In a push-pull clamp this part ties the handle to the body and gives the handle a stop at each end. Datums: front pivot axis, pivot line and mid-plane.
- Front pivot: a 7.92 mm pin on each side of a body 22 mm wide.
- Rear pivot, 40 mm back: two 6.92 mm rivets. Spring washers on the handle's hubs, 10.7 mm from the mid-plane, need a 0.6 mm gap. Pin lengths will suit the link.
- Plunger and handle move between the pivots' two sides.
- Outward stop: two flats on the handle, 21 to 25 mm back and 5.6 to 8.5 mm from the mid-plane, come to rest 7.5 mm below the pivot line.
- Inward stop: a straight edge 6 mm ahead of the rear pivot, leaning 5.95° forward as it goes down.
- Load: 665 N a side, tension or compression.
- Hand: 150 N on the grip, 64 mm from the rear pivot, held by either stop. At the outward stop the handle's joint with the plunger is 21 mm behind the front pivot.
- Width: 35 mm at most.
- Wash-down. 20,000 a year.

Two bars with the middle left open, and something solid below for both stops: that is a U. I bend it from 3 mm 304 strip in a progressive die, which suits 20,000 a year.

The inner faces stand 11.3 mm from the mid-plane, which gives the washers their gap and clears the body by 0.3 mm. The bridge's inner face is 7.5 mm below the pivots, where the handle's flats land. Its rear edge is 32.9 mm back, where the leaning edge meets its outer corner.

The front eye is larger, 6.3 mm radius against 5.8, because its hole is 8 mm and the rear one 7. Both keep 2.3 mm of metal beside the hole: 665 / (4.6 × 3) = 48 MPa on average, and an estimated 170 to 190 MPa at the edge, against 205 MPa yield. Notches beside the bridge end the bends cleanly. The holes are reamed in line after bending.

The hand bends the link most at the outward stop. The plunger holds it back with 150 × 64 / 21 = 457 N, so each front eye takes 229 N crosswise. At the front notch, 17.7 mm back, the bar is 8.8 mm high: 229 × 17.7 / (3 × 8.8² / 6) = 105 MPa, and about 155 with the work's load. The handle's flats press on the bridge with some 600 N each, 5.8 mm in from the middle of the bars: 600 × 5.8 / (13.9 × 3² / 6) = 167 MPa. Both are under yield. Right at the notch's 1.2 mm radius the surface can pass it; soft 304 gives a little there and holds.

The model, in build123d:

```python
"""Link."""

from math import asin, cos, degrees, radians, sin, tan
from build123d import *

LINK_LENGTH = 40  # front pivot to rear pivot
LEG_LENGTH = 19  # rear pivot to the handle's joint with the plunger, half the stroke
PUSH_OVER, PULL_OVER = 4, 2  # degrees that the handle goes past each dead centre
PUSH_TILT, PULL_TILT = (degrees(asin(LEG_LENGTH * sin(radians(a)) / LINK_LENGTH)) for a in (PUSH_OVER, PULL_OVER))  # of the link
PLATE = 3
BEND_R = PLATE  # the least that 304 takes
BLOCK = 22
FRONT_HOLE, REAR_HOLE = 8, 7  # reamed, in the link
SIDE_PLAY = 0.3
LINK_Y = BLOCK / 2 + SIDE_PLAY  # the link's inner faces
HUB_R = 6
FORK_LEAN = 3
BAR_R, EYE_R, REAR_EYE_R, EYE_BLEND_R = 5.5, 6.3, 5.8, 4
BRIDGE_FRONT = 19
BRIDGE_DEPTH = 7.5  # axis to inner face, deep enough for its bends to clear the hub
STOP_ANGLE = radians(FORK_LEAN + PULL_OVER + PULL_TILT)
BRIDGE_REAR = LINK_LENGTH - HUB_R / cos(STOP_ANGLE) - (BRIDGE_DEPTH + PLATE) * tan(STOP_ANGLE)
FRONT_NOTCH, FRONT_NOTCH_R, REAR_NOTCH_R = 2.5, 1.2, 0.6  # the notches reach past the line where the bends begin


def link_bar():
    """One side bar, down to where the bridge's bend begins."""
    with BuildSketch() as bar:
        Rectangle(LINK_LENGTH, 2 * BAR_R, align=(Align.MIN, Align.CENTER))
        Circle(EYE_R)
        with Locations((BRIDGE_FRONT, BEND_R - BRIDGE_DEPTH)):
            Rectangle(LINK_LENGTH, BAR_R, align=(Align.MIN, Align.MAX), mode=Mode.SUBTRACT)
        for x, width, r in ((BRIDGE_FRONT - FRONT_NOTCH, FRONT_NOTCH, FRONT_NOTCH_R), (BRIDGE_REAR, LINK_LENGTH, REAR_NOTCH_R)):
            with Locations((x, BEND_R - BRIDGE_DEPTH + r)):
                RectangleRounded(width, BAR_R, r, align=(Align.MIN, Align.MAX), mode=Mode.SUBTRACT)
        with Locations((LINK_LENGTH, 0)):
            Circle(REAR_EYE_R)
        fillet([v for v in bar.vertices() if 0 < v.X < EYE_R or LINK_LENGTH - REAR_EYE_R < v.X < LINK_LENGTH], EYE_BLEND_R)
    return bar.sketch


with BuildPart() as link:
    with BuildSketch(Plane.YZ.offset(BRIDGE_FRONT)):
        RectangleRounded(2 * (LINK_Y + PLATE), 2 * (BRIDGE_DEPTH + PLATE), BEND_R + PLATE)
        RectangleRounded(2 * LINK_Y, 2 * BRIDGE_DEPTH, BEND_R, mode=Mode.SUBTRACT)
        split(bisect_by=Plane.XZ.offset(BRIDGE_DEPTH - BEND_R))
    extrude(amount=BRIDGE_REAR - BRIDGE_FRONT)
    with BuildSketch(Plane.XZ.offset(LINK_Y), Plane.XZ.offset(-LINK_Y - PLATE)):
        add(link_bar())
    extrude(amount=PLATE)
    for x, size in ((0, FRONT_HOLE), (LINK_LENGTH, REAR_HOLE)):
        with Locations(Plane.XZ * Pos(X=x)):
            Hole(size / 2)

result = link.part
```
